Air enters each finger's bellows chain on a therapy glove through this part, which also anchors the chain to the back of the hand. Datum: the bellows axis at the end of its last fold; distances are positive away from the folds.

- The bellows neck is 12.1 mm inside, 0.7 mm thick and 3 mm long. A ring 15.6 mm across is crimped on it at 0.5 to 1.5 mm; the jaws need 3 mm round the ring.
- The cloth's face lies 15 mm under the axis. It has two 2 mm layers, and a 1 mm disc is sunk flush into their far side. Both have two 3 mm holes, 7 mm apart along the axis, midpoint at +3 mm; the disc's are countersunk to 5 mm on that far side.
- Air comes by a 5 x 3 mm silicone tube from the positive side.
- Thrust 23 N, pull 12.5 N, along the axis, many thousand times.
- The folds must not close below 28 mm. A stop at their other end reaches in 9 mm; closed roots leave a 10 mm bore, and closed crests are 22 mm across. In the fist the folds bend: their roots, then 10.6 mm inside, lie up to 2.7 mm above the axis at -18 mm.
- 80,000 a year.

Spigot, stop, tube barb and foot in one piece leave no joints between them to leak, and at 80,000 a year that means injection moulding. PP stands repeated bending and its studs can be melted over.

The spigot is 12.2 mm with a 12.6 mm barb, so the neck snaps behind it and the ring holds it there. Two crossed blades reach 19 mm into the folds: with the other stop's 9 mm they meet at 28. They taper from 8.5 mm under the first root to 5.5 at the tip, and air passes between them. The tube's barb sits 3.1 mm below the axis, to open between two blades.

The thrust acts 15 mm above the cloth. It goes down a post 12 x 3.5 mm, which alone would see 23 x 12.5 / 24.5 = 12 MPa; a 3 mm web to toe and heel shares it. The foot is 20 mm long, 14 of them away from the folds, against tipping. Two 2.8 mm studs pass the cloth and are staked flush.

CAD program (CadQuery, mm):

```python
"""Inlet saddle."""

import math
import cadquery as cq

NECK_D = 13.5
NECK_L = 3
SKIN = 0.7
FOLDS_L = 28  # the length of the knuckle's folds on the straight digit
SPIGOT_D, SPIGOT_BORE, LEAD_IN = NECK_D - 2 * SKIN + 0.1, 9.4, 0.5
SPIGOT_BARB_D, SPIGOT_NOSE = SPIGOT_D + 0.4, 2
RING_D = 15.6
RING_W = 1
RING_GAP = 0.5
SLEEVE_D, CAP_L, END_WALL = 13, 6.5, 1.6  # the sleeve's diameter, how far it stands out of the folds, and its end wall
STOP_L, STOP_T = 9, (1.2, 1.8)  # length of the stop at the folds' other end; thickness of the blades at tip and root
STOP_TIP, STOP_SHANK, STOP_W, STOP_ROOT = 5.5, 8.5, 10, 11.5  # width at the tip, which the roots of a bent section pass, under the first closed root, at the spigot's nose and in its wall
STAND = 15  # from the chain's axis to the cloth
WEB_T, JAW_ROOM = 3, 3  # a ring stops on the edge of the web, which leaves this much room round it for the crimping jaws
FOOT_W, FOOT_T, FOOT_R = 16, 1.5, 2
INLET_FOOT = (6, 14, 3)
POST_W, POST_TOE_H = 12, 2.5  # the post bears the thrust; its toe runs along the foot, so high over the cloth
NOTCH_R = (0.4, 1.5)  # the rounds in the web, under neck and ring
STUD_D = 2.8
STUD_PITCH = 7
STUD_HEAD = (5, 0.7)
BARB_L, BARB_D, BARB_SHANK, BARB_BORE = 6, 3.6, 3.2, 1.8  # for 5 x 3 tube
BARB_DROP = 3.1  # an inlet's barb lies so far under the axis, between two blades of the stop
DRAFT = 1
CLOTH = 2
TUBE_BORE = 3


def turned(profile):
    """A solid of revolution about X through the corners (x, diameter)."""
    return (
        cq.Workplane("XY")
        .polyline([(x, d / 2) for x, d in profile])
        .close()
        .revolve(360, (0, 0, 0), (1, 0, 0))
    )


def taper(length):
    """What a diameter loses by its draft."""
    return 2 * length * math.tan(math.radians(DRAFT))


def stop(length, floor):
    """Two crossed blades with round edges. They stand in a spigot's bore from x = floor, and reach that length into the folds."""
    thin, thick = STOP_T
    sections = [
        (-length, STOP_TIP - 2 * LEAD_IN),
        (2 * LEAD_IN - length, STOP_TIP),
        (-SPIGOT_NOSE - 2 * LEAD_IN, STOP_SHANK),
        (-SPIGOT_NOSE, STOP_W),
        (floor, STOP_ROOT),
    ]
    blades = []
    for turn in (-45, 45):
        wires = [
            cq.Workplane("YZ", origin=(x, 0, 0))
            .slot2D(width, thin + (thick - thin) * (x + length) / (floor + length), turn)
            .val()
            for x, width in sections
        ]
        blades.append(cq.Workplane(obj=cq.Solid.makeLoft(wires, True)))
    return blades[0].union(blades[1])


def stud(grip):
    """A stud from the sole down through that grip, with its flush head."""
    head_d, head_h = STUD_HEAD
    profile = [(-FOOT_T / 2, 0), (-FOOT_T / 2, STUD_D), (grip - head_h, STUD_D), (grip, head_d), (grip, 0)]
    return turned(profile).rotate((0, 0, 0), (0, 1, 0), 90)


stop_length = FOLDS_L - STOP_L
layers = 2
toe, heel, middle = INLET_FOOT
floor, back, sole = CAP_L - END_WALL, CAP_L - LEAD_IN, FOOT_T / 2 - STAND

# The foot lies on the cloth
foot = (
    cq.Workplane("XZ", origin=(0, 0, -STAND))
    .center((heel - toe) / 2, FOOT_T / 2)
    .rect(toe + heel, FOOT_T)
    .extrude(FOOT_W / 2, both=True, taper=DRAFT / 2)
    .faces("|Y")
    .edges("|Z")
    .fillet(FOOT_R)
)

# The web reaches under the neck to the ring, and runs out to toe and heel as a gusset
under, ring_edge = -(NECK_D + RING_D) / 4, RING_GAP + RING_W
notch = (NECK_L, under)
jaw = (ring_edge, -RING_D / 2 - JAW_ROOM)
outline = [
    (NECK_L, 1 - SLEEVE_D / 2),
    notch,
    (ring_edge, under),
    jaw,
    (1 - toe, sole),
    (heel - 1, sole),
    (CAP_L, 1 - SLEEVE_D / 2),
]
side = (
    cq.Sketch()
    .polygon([*outline, outline[0]])
    .vertices(cq.selectors.NearestToPointSelector((*notch, 0)))
    .fillet(NOTCH_R[0])
    .reset()
    .vertices(cq.selectors.NearestToPointSelector((*jaw, 0)))
    .fillet(NOTCH_R[1])
    .reset()
)
web = cq.Workplane("XZ", origin=(0, WEB_T / 2, 0)).placeSketch(side).extrude(WEB_T)

# The sleeve, with the barbed spigot that a neck is slipped over
sleeve = turned([
    (-SPIGOT_NOSE, SPIGOT_D - 2 * LEAD_IN),
    (0, SPIGOT_BARB_D),
    (0, SPIGOT_D),
    (NECK_L, SPIGOT_D),
    (NECK_L, SLEEVE_D),
    (back, SLEEVE_D),
    (CAP_L, SLEEVE_D - 2 * LEAD_IN),
    (CAP_L + taper(SLEEVE_D) / 2, 0),
    (floor, 0),
    (floor, SPIGOT_BORE - taper(floor)),
    (-SPIGOT_NOSE, SPIGOT_BORE),
])

# The sleeve is short, so all its length stands on a post across the web
post_l, toe_l, toe_h = CAP_L - NECK_L, CAP_L + toe - FOOT_R, POST_TOE_H - FOOT_T / 2
post = (
    cq.Workplane("XZ")
    .center(CAP_L - post_l / 2, sole / 2)
    .rect(post_l, -sole)
    .extrude(POST_W / 2, both=True, taper=DRAFT)
)
post_toe = (
    cq.Workplane("XZ")
    .center(CAP_L - toe_l / 2, sole + toe_h / 2)
    .rect(toe_l, toe_h)
    .extrude(POST_W / 2, both=True, taper=DRAFT)
)
post = post.union(post_toe).cut(
    cq.Workplane("YZ").circle((SPIGOT_D - END_WALL) / 2).extrude(CAP_L)
)

saddle = foot.union(web).union(sleeve).union(stop(stop_length, floor + LEAD_IN))
for x in (middle - STUD_PITCH / 2, middle + STUD_PITCH / 2):
    saddle = saddle.union(stud(layers * CLOTH).translate((x, 0, -STAND)))

# A barb along X, from its root
nozzle = turned([
    (0, 0),
    (0, BARB_SHANK),
    (BARB_L / 2, BARB_SHANK),
    (BARB_L / 2, BARB_D),
    (BARB_L, TUBE_BORE),
    (BARB_L, 0),
])
passage = turned([(-END_WALL, 0), (-END_WALL, BARB_BORE + taper(BARB_L)), (BARB_L, BARB_BORE), (BARB_L, 0)])
inlet = (CAP_L, 0, -BARB_DROP)

result = post.union(saddle).union(nozzle.translate(inlet)).cut(passage.translate(inlet))
```
